A 7 kg plug-in module needs a pull handle that folds into its front and swings out about 94 degrees; 20,000 a year. Measure from the pivot axis, at mid-width. Two 3 mm pins carry the handle. Its recess has side channels from 29 to 40.2 mm each way, with the floor 5 mm behind the axis, the module's face 7 mm in front and the top edge 7 mm above. A cross channel runs from 21 to 32.5 mm below. Behind the right arm, 34.5 mm from the middle, the floor has an opening to the latch, 4.5 mm wide and from 6.5 mm above to 13.4 mm below the axis.

A lock bolt, 6 mm high and 4 mm deep, enters the left arm as far as 32.6 mm from the middle, centred 9.5 mm below the axis and 0.6 mm in front. An M3 captive screw with a 2.2 mm waist sits 34 mm right and 26.7 mm below. Folded, the handle must hold up a 1.5 mm thick latch nose, 34.5 mm right, 2.3 mm above and 8 mm behind the axis, against 100 N. The open grip bears 270 N.

An M3 thread in the handle keeps the waisted screw captive, and it should be metal, so that a careless turn can't strip it. Zinc die casting gives that thread, the arms and the latch finger in one piece, and a side slide in the die forms the bolt's window. The pivot and screw holes are drilled afterwards, and the casting is painted.

The U is 79.6 mm wide, which leaves 0.4 mm a side for paint and play. Bar and arms are channels with 2 mm walls, open at the back for the die's core; round the pivots the arms stay solid. At 270 N the bar sees 270 x 69.6 / 4 = 4,700 N·mm, or about 31 MPa.

The arm tops are rounded to 6.7 mm in front and 4.6 mm behind, so they turn clear of the recess. The window leaves the bolt about 0.6 mm above and below. The finger is 3.2 x 5 mm: 100 N at 3.6 mm from its root gives 27 MPa.

The part in FreeCAD (millimetres):

```python
"""Handle, folded. The origin is the middle of the lower front edge of the module's face, with y to the rear and z up; the pivot axis lies at y = 7, z = 32.5."""

import math

import FreeCAD as App
import Part
from FreeCAD import Vector

WIDTH = 85.5
DRAFT = 1
WELL_D = 12
HANDLE_W, HANDLE_GAP, HANDLE_BAR, HANDLE_FOOT = 79.6, 59.6, 10.6, 0.4
HANDLE_FRONT, HANDLE_BACK, HANDLE_WALL = 0.3, 11.6, 2
ARM_X = (HANDLE_W + HANDLE_GAP) / 4
PIVOT_Y = 7
PIVOT_Z = 32.5
PIN_HOLE = 3.2
SCREW_AT = (34, 5.8)
FINGER_H, FINGER_TIP = 5, 20  # works the latch
LOCK_Z = 23
SLIDE_FRONT = 4.4
SLIDE_BACK = 8.4
BOLT_H = 6
LATCH_X = 34.45


def fore(y):
    """The plane at depth y, seen from the front; it extrudes forward."""
    return App.Placement(Vector(0, y, 0), App.Rotation(Vector(1, 0, 0), 90))


def span(x0, x1, y0, y1, r, z=0):
    """A rounded rectangle at height z, by its edges."""
    x0, x1 = sorted((x0, x1))
    y0, y1 = sorted((y0, y1))
    centres = [(x1 - r, y1 - r), (x0 + r, y1 - r), (x0 + r, y0 + r), (x1 - r, y0 + r)]
    arcs = [
        Part.makeCircle(r, Vector(x, y, z), Vector(0, 0, 1), 90 * i, 90 * i + 90)
        for i, (x, y) in enumerate(centres)
    ]
    edges = []
    for i, arc in enumerate(arcs):
        edges.append(Part.makeLine(arcs[i - 1].Vertexes[-1].Point, arc.Vertexes[0].Point))
        edges.append(arc)
    return Part.Wire(edges)


def prism(placement, x0, x1, y0, y1, r, length, taper=0):
    """A rounded rectangle extruded from a plane; a positive taper narrows it."""
    x0, x1 = sorted((x0, x1))
    d = length * math.tan(math.radians(taper))
    solid = Part.makeLoft(
        [span(x0, x1, y0, y1, r), span(x0 + d, x1 - d, y0 + d, y1 - d, r - d, length)], True, True
    )
    solid.Placement = placement
    return solid


def round_front(shape, r):
    """Fillets all edges of the foremost face."""
    front = min(shape.Faces, key=lambda f: f.CenterOfMass.y)
    return shape.makeFillet(r, front.Edges)


def handle_profile():
    """An arm from the side: its top is rounded about the pivot."""
    front, back = PIVOT_Y - HANDLE_FRONT, HANDLE_BACK - PIVOT_Y

    def at(y, z):
        return Vector(-WIDTH, y, z)

    def about_pivot(radius, angle):
        a = math.radians(angle)
        return at(PIVOT_Y + radius * math.cos(a), PIVOT_Z + radius * math.sin(a))

    foot_front, top_front = at(HANDLE_FRONT, 0), at(HANDLE_FRONT, PIVOT_Z)
    slant, top = about_pivot(front, 180 - 41), at(PIVOT_Y, PIVOT_Z + back)
    top_back, foot_back = at(HANDLE_BACK, PIVOT_Z), at(HANDLE_BACK, 0)
    curves = [
        Part.LineSegment(foot_front, top_front),
        Part.Arc(top_front, about_pivot(front, 180 - 41 / 2), slant),
        Part.LineSegment(slant, top),
        Part.Arc(top, about_pivot(back, 45), top_back),
        Part.LineSegment(top_back, foot_back),
        Part.LineSegment(foot_back, foot_front),
    ]
    return Part.Face(Part.Wire([c.toShape() for c in curves]))


def bolt_window():
    """The opening through the left arm that the lock's bolt catches in."""
    side = App.Placement(Vector(-WIDTH / 2, 0, 0), App.Rotation(Vector(1, 1, 1), 120))
    return prism(
        side,
        SLIDE_FRONT - 0.8,
        SLIDE_BACK + 0.45,
        LOCK_Z - BOLT_H / 2 - 0.8,
        LOCK_Z + BOLT_H / 2 + 0.8,
        0.5,
        (WIDTH - HANDLE_GAP) / 2 + 1,
        DRAFT,
    )


drilled = True

outer, inner = HANDLE_W / 2, HANDLE_GAP / 2
depth = HANDLE_BACK - HANDLE_FRONT

gap = prism(fore(HANDLE_BACK), -inner, inner, HANDLE_BAR, 70, 1.2, depth, -DRAFT)
handle = prism(fore(HANDLE_BACK), -outer, outer, HANDLE_FOOT, 60, 1, depth, DRAFT).cut(gap)
handle = round_front(handle, 0.7)
handle = handle.common(handle_profile().extrude(Vector(2 * WIDTH, 0, 0)))

# cored from behind
cores = [(HANDLE_WALL - outer, SCREW_AT[0] - 4.5, HANDLE_FOOT + HANDLE_WALL, HANDLE_BAR - HANDLE_WALL, 1)]
for side in (-1, 1):
    cores.append(
        (side * (inner + HANDLE_WALL), side * (outer - HANDLE_WALL), HANDLE_BAR, PIVOT_Z - 3.2, 1)
    )
for core in cores:
    handle = handle.cut(round_front(prism(fore(HANDLE_BACK), *core, depth - HANDLE_WALL, 2), 0.5))

handle = handle.cut(bolt_window())

# recess for the label
label = prism(
    fore(HANDLE_FRONT + 0.3), -ARM_X - 5.4 / 2, -ARM_X + 5.4 / 2, 18.5 - 30 / 2, 18.5 + 30 / 2, 1, 0.3
)
handle = handle.cut(label)

finger_y = HANDLE_BACK - 1
narrowing = (FINGER_TIP - finger_y) * math.tan(math.radians(2))
half_w, half_h = 3.2 / 2, FINGER_H / 2
finger = Part.makeWedge(
    LATCH_X - half_w,
    finger_y,
    PIVOT_Z - half_h,
    PIVOT_Z - half_h + narrowing,
    LATCH_X - half_w + narrowing,
    LATCH_X + half_w,
    FINGER_TIP,
    PIVOT_Z + half_h,
    PIVOT_Z + half_h - narrowing,
    LATCH_X + half_w - narrowing,
)
tip_edges = [
    e
    for e in finger.Edges
    if e.CenterOfMass.y > FINGER_TIP - 0.01 and abs(e.CenterOfMass.x - LATCH_X) < 0.01
]
finger = finger.makeFillet(2, tip_edges)
handle = handle.fuse(finger)

# The captive screw's seat: tapped in front, relieved behind
screw = Vector(SCREW_AT[0], WELL_D, SCREW_AT[1])
forward = Vector(0, -1, 0)
seat = Part.makeCylinder(3.8, WELL_D - HANDLE_BACK, screw, forward)
relief = Part.makeCone(2.3, 2, 8, screw, forward)
handle = handle.fuse(seat).cut(relief)

if drilled:
    handle = handle.cut(Part.makeCylinder(1.5, WELL_D, screw, forward))
    handle = handle.cut(
        Part.makeCylinder(PIN_HOLE / 2, WIDTH, Vector(-WIDTH / 2, PIVOT_Y, PIVOT_Z), Vector(1, 0, 0))
    )

result = handle.removeSplitter()
Part.show(result)
```
